An exhaust filter in a vacuum pump's oil tank plugs into a bore by its Ø36 spigot. Back pressure of up to 0.4 bar tries to push it out again. This part holds it in.

Datum: the point where the filter's axis meets the inner face of the tank's end wall.
- The filter's tail lies 15 inside. At its centre is a collar with a Ø9 hole that can locate a screw tip.
- The wall has an opening with round ends, 153 long and 75 high, centred on the axis in height. Two filters lie side by side behind it, 78 apart.
- Inside, the room reaches 46 below the axis and 47 above.
- The part goes in through the opening after the filter, and comes out at each yearly filter change, with hand tools.
- Hot oil mist surrounds it.
- Each pump has two filters: 6,000 a year.

The push to resist is 0.04 MPa × 1,018 mm² = 41 N. The wall's lips above and below the opening are a ready abutment, so the part is a leaf that arches between them. It is 84 long and, once its screw has flattened it, overlaps each lip by nearly 5. It enters lying along the 153 opening and is then turned upright.

A screw through the middle presses on the filter. The Ø8.7 hole takes a riveted M6 bush, since no spanner reaches behind the leaf.

- **Force:** the legs are bent to 10.5°, which is 5.5° steeper than they sit, and tightening the screw home flattens them by 3.3. That gives 6 × 200,000 × 2.35 × 3.3 / 42.4³ = 122 N, three times the push. Bent only to the 5° at which it sits, the leaf would have no preload, and the push would move the filter back by 41 / 122 × 3.3 = 1.1.
- **Material:** across the hole, 61 × 42.4 × 6 / 21.3 = 730 MPa. Mild steel would stay bent, so it is hard spring strip, 1 thick, laser cut, bent and blackened.
- **Outline:** 30 wide in the middle and 18 at the tips, which evens out the bending stress.

The model, in CadQuery:

```python
"""Filter spring, as it is made. Its M6 x 12 screw, tightened home, flattens the legs from 10.5 degrees to 5.

The origin is on the filter's axis, on the leaf's face toward the end wall: 6.3 inside the wall's inner face, and 3 once the screw is home. x points up, z into the tank.
"""

from math import cos, radians, sin, tan
import cadquery as cq

LEAF_W = 30
LEAF_TIP_W = 18
LEAF_T = 1
LEAF_FLAT = 16
LEAF_LEG = 34.5
LEAF_BEND = 6
LEAF_ANGLE = 10.5  # as bent: 5 under the tightened screw, and 5.5 of preload
LEAF_HOLE = 8.7
SIDES = (1, -1)  # upper leg, lower leg


def polar(r, angle):
    return r * cos(radians(angle)), r * sin(radians(angle))


LEAF_REACH, LEAF_ARCH = polar(LEAF_LEG, LEAF_ANGLE)


def leaf_outline(reach):
    """The legs taper toward their tips."""
    end = [(LEAF_FLAT, -LEAF_W / 2), (reach, -LEAF_TIP_W / 2), (reach, LEAF_TIP_W / 2), (LEAF_FLAT, LEAF_W / 2)]
    return [(side * x, side * y) for side in SIDES for x, y in end]


# An arch behind the lips of the tank's mouth. Its screw, tightened home against it, flattens it by 3.3: 120 N hold the filter against 41 N of back pressure
knee, (out, up) = LEAF_FLAT / 2, polar(LEAF_T, 90 - LEAF_ANGLE)
bend = knee - LEAF_BEND * tan(radians(LEAF_ANGLE / 2))  # where the flat ends and the bend begins


def on_bend(r, angle):
    """A point of the bend, at an angle from its start."""
    x, z = polar(r, 90 - angle)
    return bend + x, z - LEAF_BEND


outline = (
    cq.Workplane("XY", origin=(0, 0, -LEAF_ARCH))
    .polyline(leaf_outline(knee + LEAF_LEG))
    .close()
    .extrude(LEAF_ARCH + LEAF_T)
)
leaf = (
    cq.Workplane("XZ", origin=(0, LEAF_W / 2, 0))
    .moveTo(0, 0)
    .lineTo(bend, 0)
    .threePointArc(on_bend(LEAF_BEND, LEAF_ANGLE / 2), on_bend(LEAF_BEND, LEAF_ANGLE))
    .lineTo(knee + LEAF_REACH, -LEAF_ARCH)
    .lineTo(knee + LEAF_REACH + out, up - LEAF_ARCH)
    .lineTo(*on_bend(LEAF_BEND + LEAF_T, LEAF_ANGLE))
    .threePointArc(on_bend(LEAF_BEND + LEAF_T, LEAF_ANGLE / 2), (bend, LEAF_T))
    .lineTo(0, LEAF_T)
    .close()
    .extrude(LEAF_W)
    .mirror("YZ", union=True)
    .intersect(outline)
    .faces(">Z")
    .workplane(origin=(0, 0, 0))
    .hole(LEAF_HOLE)
)

result = leaf
```
